Please design the rear end shield of a servo motor; 2,000 a year. Datum is its face on the housing, rearward positive.

- Housing: 196 mm register, 5.5 deep, sealed by a 1.5 mm O-ring. Four M8 bolts pass on a 224 circle, first at 30°. A 4 mm dowel stands at radius 102.5, at 90°.
- Bearing: in a steel ring 68 mm across, from -20 to -2, including its spring.
- Sensor: 73 mm rim seated at +6, its 44 mm boss reaching forward. Three M4 clamps on an 82 circle, at +13.
- Cover: 98 mm register from +8 to +13, O-ring sealed, four M4 on a 119 circle at 45°. It sticks, and must be levered off by its foot, which is 105 mm across between the screw ears.
- A cable and its plug need a 6.5 mm hole at radius 43, at 202.5°.
- M12 screws with 18 mm heads pass outside, on a 235 circle at 45°. Stay within 220 mm square.

The bearing brings 530 N radially and 160 N axially, at about 90 °C.

One piece has to centre the bearing, the sensor and the cover, and seal on both sides. I cast it in A356 in a permanent mould, which 2,000 a year supports, and turn every fit.

The web is 6 mm thick at the bolt lugs and 8 mm under the cover's seat. The bearing hub reaches 20 mm forward, with a 5 mm wall round its 68 mm bore at the tip. Eight ribs, 4 mm wide, tie it to the rim. Both spigots are 0.08 mm under their registers and carry an O-ring groove.

Between the four lugs the edge is cut back to a 212 circle, so the 18 mm screw heads pass with 117.5 - 9 - 106 = 2.5 mm to spare. Bosses on the front face back the cover's threads, which stay blind and cannot leak. Two notches, 1.5 mm deep, take a blade under the cover's foot. The lugs have 2 degrees of draft.

The model, in CadQuery:

```python
"""Rear shield."""

import cadquery as cq
from math import cos, hypot, radians, sin

PITCH = {2.5: 0.45, 3: 0.5, 4: 0.7, 5: 0.8, 8: 1.25, 10: 1.5}
CLEAR = {2.5: 2.7, 3: 3.4, 4: 4.5, 5: 5.5, 8: 9}
LEAD_IN = 0.5
SPIGOT_PLAY = 0.08
GROOVE_W = 2
GROOVE_DEEP = 1.15
CAST_DRAFT = 2
REAR_BEARING = (30, 62, 16)
REAR_BEARING_AT = 90
LINER_WALL = 3
WAVE_GAP = 2
REAR_BEARING_END = REAR_BEARING_AT + REAR_BEARING[2]
RIB_W = 4
HOUSING_AT = 18
HOUSING_L = 92
REGISTER = 196
SPIGOT_L = 5
SPIGOT_WALL = 5
TIE_CIRCLE = 224
TIE_ANGLE = 30
TIE_THREAD = 8
DOWEL_R = 102.5
DOWEL_PASS = 4.3
SHIELD_AT = HOUSING_AT + HOUSING_L
SHIELD_T, SHIELD_FLATS, SHIELD_ROUND, LUG_W, RELIEF_D = 6, 216, 241, 132, 212
REAR_HUB_D, COVER_SEAT_D, COVER_AT, COVER_SPIGOT, SENSOR_AT, SHIELD_BORE_D = 78, 132, 118, 98, 116, 46
CLAMP_AT = COVER_AT + SPIGOT_L
COVER_CIRCLE, COVER_TAP, CLAMP_CIRCLE, CLAMP_TAP = 119, 8.5, 82, 7.5
WIRE_HOLE_R, WIRE_HOLE_ANGLE, WIRE_HOLE_D = 43, 202.5, 6.5  # the thermal switch's plug passes it
PRY_W, PRY_FROM, PRY_TO, PRY_DEEP = 8, 50.5, 68.5, 1.5  # two notches for a blade under the cover's foot
SENSOR_RIM_D = 73


def polar(radius, angle):
    return radius * cos(radians(angle)), radius * sin(radians(angle))


def outline(points):
    """A closed sketch through (x, y) or (x, y, corner radius)."""
    sketch = cq.Sketch().polygon([p[:2] for p in [*points, points[0]]])
    for x, y, *radius in points:
        if radius:
            sketch = sketch.reset().vertices(cq.selectors.NearestToPointSelector((x, y, 0))).fillet(radius[0])
    return sketch.reset()


def spigot(diameter, root, tip):
    """A spigot's outside from root to tip, with its O-ring groove and lead-in."""
    r, way = (diameter - SPIGOT_PLAY) / 2, 1 if tip > root else -1
    near, far = (root + tip - way * GROOVE_W) / 2, (root + tip + way * GROOVE_W) / 2
    floor = diameter / 2 - GROOVE_DEEP
    return [(r, root), (r, near), (floor, near), (floor, far), (r, far), (r, tip - way * LEAD_IN), (r - LEAD_IN, tip)]


def tap_drill(thread):
    return round(thread - PITCH[thread] + 0.001, 2 if thread <= 3 else 1)


def drill_depth(thread, depth):
    return depth + 1.6 * PITCH[thread]


def lug_outline(flats, tip_round):
    """Four wide lugs with relieved corners between them, where the mounting bolts pass."""
    return (
        cq.Sketch()
        .rect(flats, LUG_W)
        .rect(LUG_W, flats)
        .circle(tip_round / 2, mode="i")
        .circle(RELIEF_D / 2)
        .clean()
        .vertices()
        .filter(lambda v: hypot(v.X, v.Y) < RELIEF_D / 2 + 0.1)
        .fillet(4)
        .reset()
    )


REAR_LINER_D = REAR_BEARING[1] + 2 * LINER_WALL


def rib(web, crest, inner, length, angle):
    """A drafted radial rib that grows from a web, with round crest and roots."""
    way = 1 if crest > web else -1
    half = [(RIB_W / 2 + 3, web - way), (RIB_W / 2 + 3, web - 0.05 * way), (RIB_W / 2 + 0.5, web - 0.05 * way, 1.6), (RIB_W / 2, crest, 1.2)]
    return (
        cq.Workplane("YZ", origin=(inner, 0, 0))
        .placeSketch(outline([*half, *[(-x, *rest) for x, *rest in half[::-1]]]))
        .extrude(length)
        .rotate((0, 0, 0), (0, 0, 1), angle)
    )


HUB_FRONT, HUB_FLOOR = REAR_BEARING_AT - SHIELD_AT, REAR_BEARING_END + WAVE_GAP - SHIELD_AT
COVER_SEAT, SENSOR_SEAT, CLAMP_SEAT = COVER_AT - SHIELD_AT, SENSOR_AT - SHIELD_AT, CLAMP_AT - SHIELD_AT
SHIELD_POCKET = [(REAR_HUB_D / 2, HUB_FRONT), (REAR_HUB_D / 2 + 0.9, 0, 3), (REGISTER / 2 - SPIGOT_WALL - 0.3, 0, 3), (REGISTER / 2 - SPIGOT_WALL, -SPIGOT_L)]
SHIELD_BACK = [(SHIELD_ROUND / 2 + 2, SHIELD_T), (COVER_SEAT_D / 2 + 2, SHIELD_T), (COVER_SEAT_D / 2, COVER_SEAT), *spigot(COVER_SPIGOT, COVER_SEAT, CLAMP_SEAT)]
SHIELD_BORE = [(REAR_LINER_D / 2 + LEAD_IN, HUB_FRONT), (REAR_LINER_D / 2, HUB_FRONT + LEAD_IN), (REAR_LINER_D / 2, HUB_FLOOR), (SHIELD_BORE_D / 2, HUB_FLOOR)]
SENSOR_SOCKET = [(SENSOR_RIM_D / 2 + LEAD_IN, CLAMP_SEAT), (SENSOR_RIM_D / 2, CLAMP_SEAT - LEAD_IN), (SENSOR_RIM_D / 2, SENSOR_SEAT),
                 (SHIELD_BORE_D / 2 + LEAD_IN, SENSOR_SEAT), (SHIELD_BORE_D / 2, SENSOR_SEAT - LEAD_IN)]
SHIELD_SECTION = [*SHIELD_POCKET, *spigot(REGISTER, 0, -SPIGOT_L)[::-1], (SHIELD_ROUND / 2 + 2, 0), *SHIELD_BACK, *SENSOR_SOCKET, *SHIELD_BORE[::-1]]


def shield_body(half_section):
    """The rear shield, cast and turned, without its drilled holes."""
    rib_h, reach = SPIGOT_L - 0.5, 30
    lugs = lug_outline(SHIELD_FLATS, SHIELD_ROUND)
    blank = (
        cq.Workplane("XY").placeSketch(lugs).extrude(reach, taper=CAST_DRAFT)
        .union(cq.Workplane("XY").placeSketch(lugs).extrude(-reach))
    )
    body = (
        cq.Workplane("XZ")
        .placeSketch(outline(half_section))
        .revolve(360, (0, 0, 0), (0, 1, 0))
        .intersect(blank)
    )
    for k in range(8):
        body = body.union(rib(0, -rib_h, REAR_HUB_D / 2 - 1, (REGISTER - REAR_HUB_D) / 2 - 3, 45 * k))

    boss = cq.Solid.makeCone(5, 5.8, SPIGOT_L + 1)
    bosses = (
        cq.Workplane("XY", origin=(0, 0, -SPIGOT_L))
        .polarArray(COVER_CIRCLE / 2, 45, 360, 4)
        .eachpoint(lambda loc: boss.moved(loc))
    )
    # pry notches
    pry_r = (PRY_FROM + PRY_TO) / 2
    notches = (
        cq.Workplane("XY", origin=(0, 0, COVER_SEAT - PRY_DEEP))
        .pushPoints([(0, pry_r), (0, -pry_r)])
        .placeSketch(cq.Sketch().rect(PRY_W, PRY_TO - PRY_FROM).vertices().fillet(1.5).reset())
        .extrude(2 * SPIGOT_L, taper=-CAST_DRAFT)
    )
    return body.union(bosses).cut(notches)


result = (
    shield_body(SHIELD_SECTION)
    .copyWorkplane(cq.Workplane("XY", origin=(0, 0, CLAMP_SEAT)))
    .polarArray(TIE_CIRCLE / 2, TIE_ANGLE, 360, 4)
    .hole(CLEAR[TIE_THREAD])
    .pushPoints([(0, DOWEL_R)])
    .hole(DOWEL_PASS)
    .pushPoints([polar(WIRE_HOLE_R, WIRE_HOLE_ANGLE)])
    .hole(WIRE_HOLE_D)
    .polarArray(CLAMP_CIRCLE / 2, 0, 360, 3)
    .cboreHole(tap_drill(4), 4, CLAMP_TAP, drill_depth(4, CLAMP_TAP))
    .copyWorkplane(cq.Workplane("XY", origin=(0, 0, COVER_SEAT)))
    .polarArray(COVER_CIRCLE / 2, 45, 360, 4)
    .cboreHole(tap_drill(4), 4, COVER_TAP, drill_depth(4, COVER_TAP))
)
```
